- An adjustable stop for the edge of the work in a hand punch. It sets the distance from edge to hole.
- Datum: the punch's axis. The work enters a throat 4.5 mm high in a jaw 10 mm thick, and the stop must cross this throat.
- Range needed: 4 to 12 mm behind the datum, read against 1 mm marks on the jaw's flat side.
- The throat ends in a round of 3.2 mm radius, centred 11 mm behind the datum and 0.35 mm below mid-height. At the jaw's sides the casting's draft makes it 0.13 mm wider all round, and its edges there are rounded to 0.3 mm.
- An M3 screw in the jaw's side, 19.5 mm behind the datum at the throat's mid-height, clamps the part under a 5.5 mm collar. The screw stays in during adjustment and limits the travel.
- A single sheet of paper must not slip past at the jaw's far side.
- Light push from the work; damp sheds; 100,000 a year.

One bent strip can be both slide and fence. I take half-hard stainless 304, 0.8 mm thick, which needs no plating and comes finished off a progressive die.

The strip is 6.5 mm wide, with a slot of 11 x 3.2 mm. Round a 3 mm screw this gives exactly 8 mm of travel, and it leaves 1.65 mm of metal on each side, 1.15 mm of it under the collar.

The fence is bent down with an inside radius of one thickness. It is 4.1 mm wide, so up to the 8 mm setting the throat keeps it straight with 0.2 mm on each side. Beyond that it stands in the wider round, with up to 0.8 mm above it and 1.5 mm below, and can swing about the screw, so the user must hold it straight while tightening. At the 12 mm setting it still clears the throat's rounded end. It reaches 10.5 mm down, just past the jaw. There it widens to a foot 6.5 mm wide and 2 mm high, which overlaps the throat by nearly 1 mm above and below, so even one sheet meets metal while the fence is straight. Clamped low in the round, the foot can lose its overlap at the throat's top and let a sheet slip past, so beyond the 8 mm setting this need is not surely met. The foot must reach 1 mm further up, which leaves about 0.4 mm of overlap there even with the fence 1.5 mm low.

The model, in OpenSCAD:

```openscad
/*
Gauge. The fence's face is x = 0, the strip's underside z = 0, and the throat's height runs along y.

BACK_Y, PUNCH_X and SCREW_AT are places on the jaw, measured from the tool's main pivot.
*/

$fn = 96;

PLAY = 0.2;
JAW_HALF = 5;
BACK_Y = 20.5;
THROAT = 4.5;
PUNCH_X = -28.5;
GAUGE_T = 0.8;
GAUGE_W = 6.5;
GAUGE_L = 19.7;
GAUGE_SLOT = 3.2;
GAUGE_NECK = 2 * GAUGE_T;
GAUGE_SET = 4; // fence to the punch's centre
GAUGE_TRAVEL = 8; // how far it slides back
FENCE_W = THROAT - 2 * PLAY;
FENCE_H = 2 * JAW_HALF + 0.5;
FOOT_H = 2; // under the jaw the fence is wider than the throat, to catch single sheets while it is straight
SCREW_AT = [-9, BACK_Y + THROAT / 2];
SLOT_END = SCREW_AT[0] - PUNCH_X - GAUGE_SET;
THREAD_D = 3;

// Points of the bend between fence and strip, from angle a to angle b
function bend(r, a, b, n = $fn / 4) = [
    for (i = [0 : n])
        let (t = a + (b - a) * i / n)
        [GAUGE_NECK + r * cos(t), -GAUGE_T + r * sin(t)]
];

module fence() {
    rotate([90, 0, 0])
        linear_extrude(FENCE_W, center = true)
            polygon(concat(
                [[0, -FENCE_H]],
                bend(GAUGE_NECK, 180, 90),
                [[GAUGE_NECK + 1, GAUGE_T], [GAUGE_NECK + 1, 0]],
                bend(GAUGE_T, 90, 180),
                [[GAUGE_T, -FENCE_H]]
            ));
}

module foot() {
    translate([0, -GAUGE_W / 2, -FENCE_H - FOOT_H])
        cube([GAUGE_T, GAUGE_W, FOOT_H]);
}

module slot(length, width) {
    hull()
        for (side = [-1, 1])
            translate([side * (length - width) / 2, 0])
                circle(d = width);
}

module strip() {
    linear_extrude(GAUGE_T)
        difference() {
            hull() {
                translate([GAUGE_NECK, -GAUGE_W / 2])
                    square([GAUGE_L - GAUGE_W / 2 - GAUGE_NECK, GAUGE_W]);
                translate([GAUGE_L - GAUGE_W / 2, 0])
                    circle(d = GAUGE_W);
            }
            translate([SLOT_END - GAUGE_TRAVEL / 2, 0])
                slot(GAUGE_TRAVEL + THREAD_D, GAUGE_SLOT);
        }
}

union() {
    fence();
    foot();
    strip();
}
```
